Keep a link from sliding off a trunnion. The trunnion is 39.88 mm across and swings inside a grapple's frame. Take its end face as datum, outward positive.

In that face is a recess of 24 mm diameter, 4.5 mm deep, with an M8 thread 19 mm deep in its floor. The link's outer face lies at −0.5 and turns against the trunnion; its pressed bush is 46 mm outside. A frame cheek passes at +6, and nothing may touch it. The load is only the link's sideways drift, in wet grit. Fitters remove the cap with a hand key to change the link. Two trunnions per grapple make 200 caps a year.

Six millimetres to the cheek rules out a hexagon head: a 4 mm washer with a 5.3 mm head on it would already stand 9.3 mm proud. So the cap takes a countersunk M8 screw and is 4 mm thick outside the trunnion, leaving 2 mm of air.

That is too thin by itself. From its 9 mm hole to its 17.9 mm rim, the countersink is about 4.5 mm deep. A pilot 4 mm long behind the plate supplies the missing metal. It is 23.8 mm across, so it also centres the cap in the recess, and it stops 0.5 mm short of the floor, so the cap clamps on the end face.

At 52 mm diameter the cap covers the bush's end and 3 mm of the link around it. It is turned from S355 bar, which gives plate and pilot in one piece, and zinc plated against the wet.

The part in CadQuery (millimetres):

```python
"""Pin cap."""

import cadquery as cq

LEAD_IN = 1
END_WASHER_D = 52
END_WASHER_T = 4
CAP_PILOT_D, CAP_PILOT_L, CAP_SINK_D = 24, 4, 17.92  # ISO 10642 M8; sunk, since the trunnions pass close to the cheeks


def pin_cap_profile():
    """z = 0 lies on the end face of the trunnion, and z points outward."""
    r, pilot, edge = END_WASHER_D / 2, CAP_PILOT_D / 2 - 0.1, LEAD_IN / 2
    return [(0, -CAP_PILOT_L), (pilot - edge, -CAP_PILOT_L), (pilot, edge - CAP_PILOT_L), (pilot, 0), (r, 0), (r, END_WASHER_T - LEAD_IN), (r - LEAD_IN, END_WASHER_T), (0, END_WASHER_T)]


cap = (
    cq.Workplane("XZ")
    .polyline(pin_cap_profile())
    .close()
    .revolve(360, (0, 0, 0), (0, 1, 0))
    .faces(">Z")
    .workplane()
    .cskHole(2 * 4.5, CAP_SINK_D, 90)
)

result = cap
```
